At each end of a robot's crosswise stroke a shock absorber catches the slide. This part holds one shock absorber on top of the arm.

Use the collar's seat as y 0, with y running away from the slide, and the arm's top as z 0. The absorber has an M20 × 1.5 body that runs 73 mm back from its collar. The collar is 24 mm across. Its axis lies at z 18.2 and pushes along y with up to 4.7 kN. The arm's top wall is steel, 6.35 mm thick, with M6 threads on the absorber's centre line at y 27 and 47. To one side a moving belt passes 15.5 mm from the axis; on the other a tray wall stands 17.3 mm away. 300 a year.

The belt and the tray leave no room for screws beside the absorber, so they go underneath it. The block is 28 mm wide, 57 mm long and 32.2 mm high, milled from 6061-T6 bar on its side.

The front 18 mm carries the M20 × 1.5 thread, and the collar seats on the front face. Behind it the bore opens to 20.5 mm. Two 15.5 mm shafts from above let the countersunk M6 screws down to a foot 7.5 mm thick. Their heads lie flush there, 0.7 mm below the absorber's body, which is screwed in after them.

The blow acts 18.2 mm above the arm and tips the block about its heel with 86 N m. The long heel keeps the front screw's share to about 2.6 kN. The price is that the absorber must come out before the block can be moved.

CAD program (build123d, mm):

```python
"""Y stop."""

from types import SimpleNamespace as Sizes
from build123d import *

RIGHT, BACK, UP = Vector(1, 0, 0), Vector(0, 1, 0), Vector(0, 0, 1)
FRONT = -BACK
DOWN = -UP
CUT = Mode.SUBTRACT
PITCH = {3: 0.5, 4: 0.7, 5: 0.8, 6: 1, 8: 1.25, 12: 1.75, 20: 1.5, 25: 1.5}  # M20 and M25: fine, for the shock absorbers
CORE = {3: 2.5, 4: 3.3, 5: 4.2, 6: 5, 8: 6.8, 12: 10.2, 20: 18.5, 25: 23.5}
CLEAR = {3: 3.4, 4: 4.5, 5: 5.5, 6: 6.6, 8: 9, 12: 13.5}
BUFFER = Sizes(thread=20, length=105, stroke=15, reach=32, collar=(24, 6), rod=6, cap=(17, 8), joules=73)
TUBE_H = 114.3
SKIM = 0.5
ARM_H = TUBE_H - SKIM
Y_BUFFER_Z = 132
Y_STOP_FOOT = 7.5
Y_STOP_SCREWS = (27, 47)


def span(mid, size):
    return mid - size / 2, mid + size / 2


def seat(at, way, x_dir=None):
    """A place whose z points along way."""
    return Plane(at, x_dir or (RIGHT if abs(way.X) < 1e-6 else way.cross(UP)), way).location


def rect(u, v, r=0):
    return [(u[0], v[0], r), (u[1], v[0], r), (u[1], v[1], r), (u[0], v[1], r)]


def outline(corners):
    """A sketch through corners (u, v), or (u, v, radius)."""
    with BuildSketch() as flat:
        with BuildLine():
            Polyline([c[:2] for c in corners], close=True)
        make_face()
        for radius in sorted({c[2] for c in corners if len(c) > 2 and c[2]}):
            fillet([flat.vertices().sort_by_distance((*c[:2], 0))[0] for c in corners if c[2:] == (radius,)], radius)
    return flat.sketch


def slab(axis, between, shape, mode=Mode.ADD):
    """Extrudes a sketch, or a list of corners, between two levels of an axis."""
    plane, way = {"x": (Plane.YZ, RIGHT), "y": (Plane.XZ, BACK), "z": (Plane.XY, UP)}[axis]
    sketch = outline(shape) if isinstance(shape, list) else shape
    extrude(Pos(way * min(between)) * plane.location * sketch, amount=abs(between[1] - between[0]), dir=way, mode=mode)


def turned(profile, points=((0, 0, 0),), way=UP, mode=Mode.ADD):
    """Revolves a half section (radius, height along way) at each point."""
    solid = revolve(Plane.XZ.location * outline(profile), Axis.Z, mode=Mode.PRIVATE)
    with Locations([seat(p, way) for p in points]):
        add(solid, mode=mode)


HOLE_TABLE = []  # the holes of the pieces built so far, as a drawing lists them


def hole(kind, points, way, profile, **sizes):
    HOLE_TABLE.extend(dict(kind=kind, at=tuple(p), way=tuple(way), **sizes) for p in points)
    turned([(0, 0), *profile], points, way, CUT)


def drill_end(d, depth, blind):
    return [(d / 2, depth), (0, depth + 0.3 * d * blind)]


def drill(points, way, d, depth, blind=False):
    hole("drill", points, way, [(d / 2, 0), *drill_end(d, depth, blind)], d=d, depth=depth, blind=blind)


def tap(points, way, d, depth, blind=False, drilled=None):
    drilled = drilled or depth + 3 * PITCH[d] * blind
    hole("tap", points, way, [(d / 2, 0), (d / 2, depth), *([(CORE[d] / 2, depth), *drill_end(CORE[d], drilled, True)] if blind else [(0, depth)])], d=d, depth=depth, blind=blind, drilled=drilled)


def countersink(points, way, screw, depth):
    d, head = CLEAR[screw], 2.24 * screw  # ISO 10642
    hole("countersink", points, way, [(head / 2, 0), (d / 2, (head - d) / 2), *drill_end(d, depth, False)], d=d, depth=depth, blind=False, head=head)


axis, thread_l, heel = Y_BUFFER_Z - ARM_H, 18, Y_STOP_SCREWS[1] + 10
top = axis + 14
with BuildPart() as stop:
    slab("x", span(0, 28), rect((0, heel), (0, top), 1))
    drill([(0, heel, axis)], FRONT, BUFFER.thread + 0.5, heel - thread_l, blind=True)
    drill([(0, y, top) for y in Y_STOP_SCREWS], DOWN, 15.5, top - Y_STOP_FOOT, blind=True)  # ways for screw and countersink
    countersink([(0, y, Y_STOP_FOOT) for y in Y_STOP_SCREWS], DOWN, 6, Y_STOP_FOOT)
    tap([(0, 0, axis)], BACK, BUFFER.thread, thread_l)

result = stop.part
```
